The main compartment of a wheeled laser cabinet needs a bottom that carries a water chiller. Positions are (across, rearward) from the cabinet's centre, with the door at the front.

- The skin around it leaves 712 x 951 mm, with corner radii of 34.5 mm.
- It rests on a wall set in 10.5 mm from that opening. The space below is closed for good once welded.
- The chiller weighs 62 kg on a stiff base. Its feet take M5 screws at (±249, -150) and (±249, 430).
- The door's lower pivot is an M5 screw at (-296, -459).
- The door catch takes M3 screws at (205.5, -437.5) and (244.5, -437.5). The door switch takes M3 at (140.5, -428) and (179.5, -428).
- All units are fitted and replaced from above.
- 300 are needed a year.

Nobody can hold a nut under this deck once the cabinet is welded, and an M5 thread cut in thin sheet would have too few turns. The deck therefore has plain holes for pressed-in nuts: five of 6.4 mm for M5 and four of 4.2 mm for M3.

The nut under the door's pivot comes too close to the supporting wall. Its hole lies 16.5 mm from the deck's front edge, the nut is 8.7 mm across and the wall 1.5 mm thick, which leaves 16.5 - 10.5 - 1.5 - 4.35 = 0.15 mm. Bent and welded sheet does not hold that, and a nut that lands on the wall keeps the deck from seating. The pivot's place is given, so the wall has to make room: its designer is asked for a notch in the upper edge, 12 mm wide and 3 mm deep, centred at -296 mm across and cut with the wall's blank. The program below builds only the deck, without the wall, and the deck must not be welded on before the wall has its notch. The nut is 2 mm high, so the notch leaves it 1.65 mm at each side and 1 mm below, and the deck seats even where the wall stands a little too far in.

It is one flat sheet of 2 mm DC01, 712 x 951 mm with rounded corners, so it fills the skin's opening and can be welded to the skin at both sides. The laser cuts outline and holes in one go, which keeps pivot, catch and switch in line with each other.

The chiller's feet stand about 96 mm from the supporting wall at each side, and its own stiff base spans the middle. The sheet is loaded mostly near its edges. Some sag remains and is to be measured with the chiller in place.

The deck is powder coated after welding, with the threads masked.

CAD program (CadQuery, mm):

```python
"""Lower deck."""

import cadquery as cq


def grid(us, vs):
    return [(u, v) for u in us for v in vs]


def shifted(points, at):
    return [(at[0] + p[0], at[1] + p[1]) for p in points]


CABINET_W = 715
CABINET_D = 954
CABINET_R = 36
SKIN = 1.5
DECK_T = 2
FRONT_Y = -CABINET_D / 2
DOOR_PIVOT = (-296, FRONT_Y + 18)  # its nut needs a notch of 12 x 3 in the wall under the deck
DOOR_RAIL = [(0, 26), (0, 0), (30, 0), (30, 14)]  # its lip is the magnet's strike
CHILLER_W, CHILLER_D, CHILLER_AT = 470, 640, (0, 140)
CATCH_SIZE, CATCH_HOLES, SMALL_CLINCH_HOLE = (50, 15), [(-19.5, 0), (19.5, 0)], 4.2
CATCH_AT = (225, FRONT_Y + DECK_T + DOOR_RAIL[-1][0] + CATCH_SIZE[1] / 2)
DOOR_SWITCH_SIZE, DOOR_SWITCH_GAP = (26, 30, 18), 2  # it senses the lip of the door's lower rail
DOOR_SWITCH_AT = (160, CATCH_AT[1] - CATCH_SIZE[1] / 2 + DOOR_SWITCH_GAP + DOOR_SWITCH_SIZE[1] / 2)
CATCH_SCREWS = shifted(CATCH_HOLES, CATCH_AT) + shifted(CATCH_HOLES, DOOR_SWITCH_AT)
CLINCH_HOLE = 6.4


def feet(w, d, at):
    return shifted(grid((-w / 2 - 14, w / 2 + 14), (30 - d / 2, d / 2 - 30)), at)


deck = (
    cq.Workplane("XY")
    .rect(CABINET_W - 2 * SKIN, CABINET_D - 2 * SKIN)
    .extrude(DECK_T)
    .edges("|Z")
    .fillet(CABINET_R - SKIN)
)
clinch_holes = (
    cq.Workplane("XY")
    .pushPoints([DOOR_PIVOT, *feet(CHILLER_W, CHILLER_D, CHILLER_AT)])
    .circle(CLINCH_HOLE / 2)
    .extrude(DECK_T)
)
small_clinch_holes = (
    cq.Workplane("XY")
    .pushPoints(CATCH_SCREWS)
    .circle(SMALL_CLINCH_HOLE / 2)
    .extrude(DECK_T)
)

result = deck.cut(clinch_holes).cut(small_clinch_holes)
```
